Depth is read from this part on the outside of a downrigger's head, in sun and spray. Heights in mm from the head's middle plane.
- One turn means 61 m (200 ft) of cable; the user needs steps of 10 ft.
- It sits on an axle: a collar 8 across, under a head 11.6 across that spans 14.5 to 16.
- A wave washer, 8.2 × 14, pushes it up against that head with 7 N. The washer is 0.6 high as fitted and stands on a ring at 12.4.
- It must follow the axle, yet slip under wet fingers when set to zero.
- The housing's face is at 9.5. A fixed pointer, up to 10.7 high, starts 16 from the axis.
- The axle's head must not stick out.

We need 12,000 a year.

Sun and legibility point to ASA, which keeps its colour outdoors; I mould it in white. Twenty grooves, 0.5 mm deep towards the axis and 0.4 mm square to the slope, divide the turn into steps of 10 ft, and they can't wear off as print would. Twenty grooves all alike would give no zero to set and no depth to read, so one is 9° wide as the zero and the others 3°. The flat top, 5 mm wide, carries the figures 0, 50, 100 and 150 in feet, 3 mm high and raised 0.3 mm. They rise clockwise, because the dial turns anticlockwise as cable runs out. I draw them as plain block figures with strokes 0.5 mm wide.

The dial is a shallow hollow cone, 30 mm across at the foot and 22 mm at the top. Its edge passes 1 mm inside the pointer and 0.5 mm above the housing, and the sloping side faces the user and gives the fingers a hold.

The middle is sunk 1.5 mm so that the axle's head lies flush. The 1.5 mm floor there is the clutch: it is pinched between that head and the washer. With 7 N on two faces at about 5.2 mm radius and a friction of 0.3, it slips at roughly 22 N mm, easy for fingers. An 8.2 mm bore centres it on the collar.

CAD program (CadQuery, mm):

```python
"""Dial. A wave washer presses it against the axle's head: it turns with the axle, and slips when it is set to zero."""

import cadquery as cq

PLAY = 0.2  # running and slip fits of moulded pieces
CORNER = 0.8  # inside corners of mouldings
DIAL_D, DIAL_FACE_D, DIAL_EYE_D, DIAL_Z, DIAL_TOP, DIAL_FOOT = 30, 22, 12, 10, 16, 1
TICKS, TICK_DEPTH, TICK_ANGLE, ZERO_ANGLE = 20, 0.5, 3, 9  # 10 ft each; the wide one, on +x, is the zero
FIGURES, FIGURE_R, FIGURE_H, FIGURE_PITCH = ["0", "50", "100", "150"], 8.5, 0.3, 2.3  # feet, a quarter turn apart, raised on the flat top
DIGITS = {  # closed outlines of block figures, 3 mm high
    "0": [[(-0.9, -1.5), (0.9, -1.5), (0.9, 1.5), (-0.9, 1.5)], [(-0.4, -1), (0.4, -1), (0.4, 1), (-0.4, 1)]],
    "1": [[(-0.25, -1.5), (0.25, -1.5), (0.25, 1.5), (-0.25, 1.5)]],
    "5": [[(0.9, 1.5), (-0.9, 1.5), (-0.9, -0.25), (0.4, -0.25), (0.4, -1), (-0.9, -1),
           (-0.9, -1.5), (0.9, -1.5), (0.9, 0.25), (-0.4, 0.25), (-0.4, 1), (0.9, 1)]],
}
DIAL_WALL = 1.5
AXLE_HEAD_H = 1.5
DIAL_SEAT_Z = DIAL_TOP - AXLE_HEAD_H - DIAL_WALL
AXLE_COLLAR_D = 8  # carries dial and wave washer; the push-on ring seats on its shoulder, which is dished like the ring


def revolved(points, angle=360):
    """Revolves a section of (r, z) points about z."""
    return cq.Workplane("XZ").polyline(points).close().revolve(angle, (0, 0, 0), (0, 1, 0))


def round_edge(body, edge_r, radius):
    """Rounds the circular edge of radius edge_r."""
    return body.edges("%CIRCLE").filter(lambda e: abs(e.radius() - edge_r) < 1e-3).fillet(radius)


r, face, eye, bore, roof = DIAL_D / 2, DIAL_FACE_D / 2, DIAL_EYE_D / 2, (AXLE_COLLAR_D + PLAY) / 2, DIAL_TOP - DIAL_WALL
cone = lambda part, depth=0: (r + (face - r) * part - depth, DIAL_Z + DIAL_FOOT + (DIAL_TOP - DIAL_Z - DIAL_FOOT) * part)

dial = revolved([(r, DIAL_Z), cone(0), cone(1), (eye, DIAL_TOP), (eye, DIAL_TOP - AXLE_HEAD_H), (bore, DIAL_TOP - AXLE_HEAD_H), (bore, DIAL_SEAT_Z),
                 (eye + 1, DIAL_SEAT_Z), (eye + DIAL_WALL, roof), (face - 1.2, roof), (r - 1.8, DIAL_Z)])
dial = round_edge(dial, eye + DIAL_WALL, 0.5)
dial = round_edge(dial, face - 1.2, CORNER)

groove = [cone(0, TICK_DEPTH), cone(0.7, TICK_DEPTH), (cone(0.7, TICK_DEPTH)[0], DIAL_TOP), (r + 1, cone(0)[1])]
tick = revolved(groove, TICK_ANGLE)
zero = revolved(groove, ZERO_ANGLE).rotate((0, 0, 0), (0, 0, 1), -ZERO_ANGLE / 2)
ticks = cq.Workplane("XY").polarArray(0, 360 / TICKS - TICK_ANGLE / 2, 360 / TICKS, TICKS - 1, fill=False).eachpoint(lambda loc: tick.val().moved(loc))
dial = dial.cut(ticks).cut(zero)

# Figures, their tops outwards; they rise clockwise from the zero
for k, figure in enumerate(FIGURES):
    for j, digit in enumerate(figure):
        block = cq.Workplane("XY", origin=(0, 0, DIAL_TOP - FIGURE_H))
        for loop in DIGITS[digit]:
            block = block.polyline(loop).close()
        block = block.extrude(2 * FIGURE_H).translate(((j - (len(figure) - 1) / 2) * FIGURE_PITCH, FIGURE_R, 0))
        dial = dial.union(block.rotate((0, 0, 0), (0, 0, 1), -90 * (k + 1)))

result = dial
```
